A palm-sized toy drone lifts itself on six small direct-driven rotors, and we need the propeller for the three that turn anticlockwise seen from above, 300,000 a year. Taking the top of the motor can as datum, the 0.8 mm shaft ends 4.5 mm up, the motor's bush stands 0.3 mm proud, and a fixed collar with a 3.7 mm hole and 7.5 mm outside diameter reaches 0.8 mm. The neighbouring rotor axes are 36 mm away and carry propellers of the same size; nothing may rise more than 11 mm above the datum. Each propeller must lift 7 g at 37,000 rpm on about 0.3 mN m, withstand a stall torque of 1.2 mN m, survive knocks, and come off by hand.

Knocks and the yearly number point to injection-moulded PA6, which bends before it breaks. Two blades reach a radius of 16.1 mm, leaving 3.8 mm between neighbouring discs. Their angle falls from 30 degrees at the root to 14 at the tip, because the tip moves faster. The width in plan is greatest, 4.7 mm, at 9 mm radius. Each blade has a flat underside and is 0.65 mm thick, thinning to 0.3 mm at its edges, so the mould simply opens along the shaft.

The hub's 0.9 mm bore has three ribs that leave a 0.75 mm circle for the 0.8 mm shaft. Ribs crush where a plain tight bore would need a closer tolerance. Stall torque is only 3 N at the shaft's surface; the grip is to be tested against that and against a child's fingers. The bore is blind and 3.8 mm deep, so the shaft's tip stops the hub 0.4 mm above the bush. The 2.9 mm stem clears the collar's hole.

CAD program (build123d, mm):

```python
"""Propeller CCW. Its z = 0 is the lower end of the hub, 0.7 mm above the top of the motor can; MOTOR_Z and PROP_Z are heights in the aircraft."""

import math
from build123d import *

DRAFT = 1
MOTOR_LENGTH = 14
MOTOR_Z = 4.4
SHAFT_D, SHAFT_OUT = 0.8, 4.5
PROP_Z, HUB_D, HUB_BULB_D, HUB_HEIGHT, BLADE_Z = 19.1, 2.9, 3.2, 5.5, 3.2
HUB_BORE, HUB_GRIP, HUB_RIB_D = 0.9, 0.05, 0.3  # three crush ribs stand so much under the shaft
HUB_BORE_DEPTH = MOTOR_Z + MOTOR_LENGTH + SHAFT_OUT - PROP_Z  # the shaft's tip is the stop that keeps the hub off the motor's bush
BLADE = [(0.9, 2.2, 30), (3, 3.2, 28), (6, 4.35, 24), (9, 4.7, 20), (12, 4.25, 17), (14.3, 3.3, 15), (15.5, 2.5, 14), (16.1, 1.5, 14)]  # radius, width in plan, angle
BLADE_THICKNESS, BLADE_EDGE = 0.65, 0.3


def lean(height, angle=DRAFT):
    return height * math.tan(math.radians(angle))


def turned(*profile, axis=Axis.Z):
    """A solid of revolution from corners (radius, place along the axis, and a corner radius if it has one)."""
    corners = [(a, r, *more) if axis == Axis.X else (r, a, *more) for r, a, *more in profile]
    with BuildPart() as part:
        with BuildSketch(Plane.XZ) as section:
            Polygon(*[corner[:2] for corner in corners], align=None)
            for u, v, *radius in corners:
                if radius:
                    fillet(section.vertices().sort_by_distance((u, v, 0))[0], radius[0])
        revolve(axis=axis)
    return part.part


def blade_line(angle, y):
    """Height of a blade's flat underside at y, on a propeller that turns anticlockwise."""
    return BLADE_Z - BLADE_THICKNESS / 2 + lean(y, angle)


sense = 1

with BuildPart() as blade:
    for radius, width, angle in BLADE:
        at = lambda share, up: (sense * share * width, blade_line(angle, share * width) + up)
        with BuildSketch(Plane.YZ.offset(radius)):
            with BuildLine():
                Polyline(at(0.5, BLADE_EDGE), at(0.5, 0), at(-0.5, 0), at(-0.5, BLADE_EDGE))
                Spline(at(-0.5, BLADE_EDGE), at(0.05, BLADE_THICKNESS), at(0.5, BLADE_EDGE))
            make_face()
    loft()
stem, bulb = HUB_D / 2, HUB_BULB_D / 2
with BuildPart() as prop:
    add(turned((HUB_BORE / 2 + 0.25, 0), (stem, 0), (stem + 0.04, BLADE_Z - 1.9), (bulb, BLADE_Z - 1.1), (bulb, HUB_HEIGHT, bulb - 0.3), (0, HUB_HEIGHT),
               (0, HUB_BORE_DEPTH), (HUB_BORE / 2, HUB_BORE_DEPTH), (HUB_BORE / 2, 0.35)))
    with PolarLocations((SHAFT_D - HUB_GRIP + HUB_RIB_D) / 2, 3):
        add(turned((0, 0.35), (HUB_RIB_D / 2, 0.8), (HUB_RIB_D / 2, HUB_BORE_DEPTH), (0, HUB_BORE_DEPTH)))
    with PolarLocations(0, 2):
        add(blade.part)

result = prop.part
```
